Design the shaft that joins the last gear of a robot vacuum's drive to its wheel. Distances are from the shaft's outer end, at the wheel.

- Wheel hub: sits on the first 8.4 mm, must not slip at 0.4 N m, and is held by an M2.5 x 5 screw with a 0.5 mm washer in the shaft's end. Its plastic socket will follow the shape chosen here.
- Ball bearing with 5 mm bore, from 8.4 to 13.4 mm. It goes on from the wheel's end.
- Plastic gear, moulded onto the shaft from 13.9 to 20.3 mm; the same 0.4 N m.
- Ball bearing with 4 mm bore, from 27.2 to 31.2 mm.
- Load: up to 100 N across the shaft at 5.1 mm.
- 300,000 a year.

A bearing must pass over the wheel's seat, so the seat has to fit inside 5 mm. A hexagon of 4.3 mm across flats measures 4.97 mm over its corners and just does. It drives the hub without a key or cross pin.

At this volume the blank is cold headed from C10C steel, which forms hexagon and collar without chips. Only the two bearing journals are ground.

The collar is 6 mm across and starts at 13.4 mm, where it is the shoulder for the first bearing. It is knurled, so the moulded gear grips it. A step from 5 to 4 mm at 27.2 mm seats the second bearing, and the shaft ends at 31 mm.

Bending is worst in the first bearing: 100 N × 5.8 mm on a 5 mm section gives 47 MPa, which is low for this steel. The M2.5 thread is 5.4 mm deep and takes 4.5 mm of screw. Its drill stops at 6.8 mm, short of the journal.

The part in CadQuery (millimetres):

```python
"""Output shaft."""

import cadquery as cq

OUTPUT_Z = 27.3
OUTPUT_FACE = 6.4
WHEEL_BEARING, TOP_BEARING = (5, 6.9, 11, 5), (4, 5.6, 9, 4)  # 685 and 684: bore, inner ring, outside, width
WHEEL_BEARING_Z = 21.8
TOP_BEARING_Z = 40.6
SHAFT_Z = 13.4
SHAFT_TOP = 44.4
SHAFT_HEX = 4.3
KNURL_D = 6
SCREW_D = 2.5
SCREW_PITCH = 0.45
SHAFT_THREAD, SHAFT_DRILL = 5.4, 6.8


def shaft_profile(stock=0):
    """Radius and height along the output shaft, from its hexagon's end, with stock on the ground journals."""
    big, small, knurl = WHEEL_BEARING[0] / 2 + stock, TOP_BEARING[0] / 2 + stock, KNURL_D / 2
    collar, collar_top = WHEEL_BEARING_Z + WHEEL_BEARING[3] - SHAFT_Z, OUTPUT_Z + OUTPUT_FACE - SHAFT_Z
    shoulder, top = TOP_BEARING_Z - SHAFT_Z, SHAFT_TOP - SHAFT_Z
    return [(0, 0), (big - 0.5, 0), (big, 0.5), (big, collar), (knurl, collar), (knurl, collar_top - 0.4), (big, collar_top + 0.3), (big, shoulder), (small, shoulder), (small, top - 0.4), (small - 0.4, top), (0, top)]


HEX_L = WHEEL_BEARING_Z - SHAFT_Z


def round_shaft():
    # the collar's diamond knurl is drawn plain
    return cq.Workplane("XZ").polyline(shaft_profile()).close().revolve(360, (0, 0, 0), (0, 1, 0))


around_hex = (
    cq.Workplane("XY")
    .circle(KNURL_D)
    .polygon(6, SHAFT_HEX, circumscribed=True)
    .extrude(HEX_L)
    .rotate((0, 0, 0), (0, 0, 1), 30)
)
thread = cq.Workplane("XY").circle(SCREW_D / 2).extrude(SHAFT_THREAD)
drill = cq.Workplane("XY").circle((SCREW_D - SCREW_PITCH) / 2).extrude(SHAFT_DRILL)

result = round_shaft().cut(around_hex).cut(thread).cut(drill)
```
